Flood water runs over the head of a seam welder. Between a sheet-metal gear guard and the head's housing there is an open slit, and this part closes it from above.

- The guard's flat top ends 3 mm short of the housing's upright face, along 144 mm.
- Starting 42 mm from one end, the housing has a recess 54 mm wide and 27 mm deep. A tab of the guard reaches into it, again 3 mm short on all three sides.
- The part lies on the guard and is glued to it, comes off with it and only touches the housing.
- The housing is live at about 10 V; the guard must stay isolated from it.
- Water, gear grease and some oil; no pressure.
- Yearly quantity: 30.

What closes this slit must be soft, insulating and proof against oil, which points to nitrile rubber. At thirty a year it is cut flat from 2 mm sheet, with no mould.

The strip is 144 mm long and 14 mm wide. Of that width 3 mm bridges the slit and 11 mm lies on the guard, enough for the glue that holds it there. The glue must stand water and oil; loose, a strip of under 10 g would be washed off. Its edge just meets the housing's face, so the guard can be lifted away without peeling anything off.

A tongue 54 mm wide and 27 mm deep follows the housing into its recess. It covers the guard's tab and the slit on all three sides of it, so the seal is one piece, without a joint at the corners where water would find its way in.

The part in FreeCAD (millimetres):

```python
"""Guard seal. Lies on the guard and against the housing, and keeps flood water off the gears.

The housing's face is at y = -72, the end from which the recess is measured at x = -190, and the guard's top at z = 0.
"""

import FreeCAD as App
import Part
from FreeCAD import Vector

HEAD_W = 144
HEAD_S = (46, 190)
HEAD_WAIST_S = (94, 148)
HEAD_WEB = 90
GUARD_SEAL_T = 2
GUARD_SEAL_W = 14

(front, rear), (near, far), face = HEAD_S, HEAD_WAIST_S, -HEAD_W / 2
points = [
    Vector(-rear, face - GUARD_SEAL_W, 0),
    Vector(-front, face - GUARD_SEAL_W, 0),
    Vector(-front, face, 0),
    Vector(-near, face, 0),
    Vector(-near, -HEAD_WEB / 2, 0),
    Vector(-far, -HEAD_WEB / 2, 0),
    Vector(-far, face, 0),
    Vector(-rear, face, 0),
]
outline = Part.makePolygon(points + points[:1])

result = Part.Face(outline).extrude(Vector(0, 0, GUARD_SEAL_T))
Part.show(result)
```
